Three planets share the load in the last stage of a small gearhead; 9,000 are needed a year.

Each runs 12 mm from the main axis, between a sun of 24 teeth and a ring of 72, module 0.5, 20 degrees. The sun's teeth are cut 0.015 mm thin and the ring's 0.025. The ring is steel of 30 HRC. The planet turns on a hardened 5 mm h5 pin, with two needle cages of 5 x 8 x 8 mm side by side between them. Its pocket in the carrier is 17.2 mm wide, with a 0.5 mm thrust washer, 10 mm across, at each end.

Each of its two meshes carries 222 N steadily and 417 N at the peak, in both directions. It turns at 840 rpm on its pin, in grease at up to 120 C. Play counts: at middle sizes the gearhead's two stages together may have no more than about 16 arc minutes at this carrier, which is the output. The first stage, with the same teeth and a ratio of 4 behind it, takes 3 of them and leaves 13.

Centre distance and sun fix 24 teeth. The width comes from the needles: two cages make 16 mm, and with two washers the pocket leaves 0.1 mm at each end.

The needles run straight in the gear's bore, so the bore is a raceway and has to be hard. So do the flanks, which see about 1,000 MPa against the sun at the peak. Hobbed and case-hardened 16MnCr5 gives both. A separate bearing ring wouldn't fit, since only 1.37 mm of metal lies between bore and tooth root.

The bore is ground to 8.01 mm, G6 on 8, for 0.005 to 0.02 mm of play. Each tooth is 0.015 mm thin, so the gear can't bind between sun and ring. With 0.04 mm of clearance at the ring and 0.03 at the sun, the planet's centre can move 0.035 mm, and 0.045 with the needles. That is 13 arc minutes at the carrier, all that the first stage leaves, so the teeth can't be cut any thinner. Needles at their loosest, with 0.02 mm of play, would add 3 more.

Both faces are ground for the washers, and the edges are broken by 0.3 mm.

CAD program (CadQuery, mm):

```python
"""Output planet."""

import math
import cadquery as cq

MODULE, PRESSURE_ANGLE = 0.5, 20
BACKLASH = 0.015
SUN_TEETH = 24
PLANET_TEETH = 24
GEAR_D = MODULE * (SUN_TEETH + 2)
PIN_D, NEEDLE_D, NEEDLE_PLAY, CAGE_L = 5, 1.5, 0.01, 8  # K 5x8x8 on an h5 pin in a G6 bore: 0.005 to 0.02 of play
PLANET_BORE = PIN_D + 2 * NEEDLE_D + NEEDLE_PLAY
OUTPUT_W = 2 * CAGE_L


def polar(r, degrees):
    return r * math.cos(math.radians(degrees)), r * math.sin(math.radians(degrees))


def flank(teeth, radii, thicker):
    """Radius and half the tooth's angle along an involute flank."""
    pitch = MODULE * teeth / 2
    base = pitch * math.cos(math.radians(PRESSURE_ANGLE))
    involute = lambda r: math.tan(math.acos(min(base / r, 1))) - math.acos(min(base / r, 1))
    return [(r, math.degrees((math.pi * MODULE / 2 + thicker) / 2 / pitch + involute(pitch) - involute(r))) for r in radii]


def toothed(teeth, side, root, first=0):
    """A gear's outline from one flank of three points, root to tip; the first tooth points at that angle."""
    step = 360 / teeth
    wire = cq.Workplane("XY").moveTo(*polar(side[0][0], first - side[0][1]))
    for k in range(teeth):
        mid = first + k * step
        up = [polar(r, mid - half) for r, half in side]
        down = [polar(r, mid + half) for r, half in side[::-1]]
        wire = (
            wire.threePointArc(up[1], up[2])
            .threePointArc(polar(side[-1][0], mid), down[0])
            .threePointArc(down[1], down[2])
            .threePointArc(polar(root, mid + step / 2), polar(side[0][0], mid + step - side[0][1]))
        )
    return wire.close()


def spur_outline(teeth):
    pitch = MODULE * teeth / 2
    return toothed(teeth, flank(teeth, (pitch - 0.75 * MODULE, pitch, pitch + MODULE), -BACKLASH), pitch - 1.25 * MODULE)


width = OUTPUT_W

blank = (
    cq.Workplane("XY")
    .circle((GEAR_D + 0.02) / 2)
    .circle(PLANET_BORE / 2)
    .extrude(width)
    .edges("%CIRCLE")
    .chamfer(0.3)
)

result = spur_outline(PLANET_TEETH).extrude(width).intersect(blank)
```
